The right end of a travelling bridge is joined to its wheel truck by two upright plates, one in front and one behind. This is the front one; it also carries the arm of the control panel.

Datum: where the end wall's outer face meets the level of the truck's top. x runs outward, z up.
- End wall: a steel plate at x = 0, from z = -200 to 155.
- Truck: a steel box, its side at x = 55, its top at z = 0, 190 wide and 140 high.
- Everything is welded. A sheet lid will follow your plate's upper outline.
- The control cabinet stands above, from z = 155; nothing may pass x = 245.
- A rail cover stands at x = 68, below the truck.
- Panel arm: 50 x 50 hollow section, centred at x = 105, z = 110, with a 10 mm cable inside. The panel weighs 15 kg, half a metre ahead.

Load from the bridge: 6 kN down. One per machine, 60 a year.

The plate must hand the beam's weight from the end wall to a truck that starts 55 mm further out. It therefore gets the shape of a bracket: a body standing on the truck, and a leg that drops into the gap.

The body is 155 mm high and reaches the truck's outer side at 245. The leg fills the 55 mm gap down to -210, so it can be welded to the end wall on one edge and to the truck's side on the other. It stays 13 mm clear of the rail cover. The upper outer corner is cut by 50 × 75 mm, and the lid is bent to match.

S235 plate, 20 mm thick, keeps the joint stiff. Strength isn't the limit: beside the truck's corner, 6 × 6,000 × 55 / (20 × 155²) is about 4 MPa.

Behind the panel's arm a 30 mm hole passes the 10 mm cable, and lies within the tube's 44 mm inside. Everything is flat, so one laser cut makes it.

CAD program (CadQuery, mm):

```python
"""Panel cheek, drawn flat: y here is the brief's z, and z runs through the thickness from its middle."""

import cadquery as cq

SPAN = 5050
THICK = 20
BEAM_L = 4670
END_TOP = 1590
END_CHAMFER = (50, 75)
END_X = BEAM_L / 2 + 2 * THICK  # where the cheeks begin
CHEEK_Z = 1225
TRUCK_W = 190
TRUCK_H = 140
TRUCK_Z = 1295
TRUCK_TOP, TRUCK_OUT = TRUCK_Z + TRUCK_H, SPAN / 2 + TRUCK_W / 2
PANEL_ARM_X = 2480
PANEL_ARM_Z = 1545
PANEL_WAY = 30


def cheek_outline():
    """From the corner of the end wall and the truck's top."""
    inner, outer, top = TRUCK_OUT - TRUCK_W - END_X, TRUCK_OUT - END_X, END_TOP - TRUCK_TOP
    return [(0, CHEEK_Z - TRUCK_TOP), (inner, CHEEK_Z - TRUCK_TOP), (inner, 0), (outer, 0), (outer, top - END_CHAMFER[1]), (outer - END_CHAMFER[0], top), (0, top)]


def make_front_cheek():
    return cq.Workplane("XY").polyline(cheek_outline()).close().extrude(THICK / 2, both=True)


result = (
    make_front_cheek()
    .faces(">Z")
    .workplane(origin=(PANEL_ARM_X - END_X, PANEL_ARM_Z - TRUCK_TOP, 0))
    .hole(PANEL_WAY)
)
```
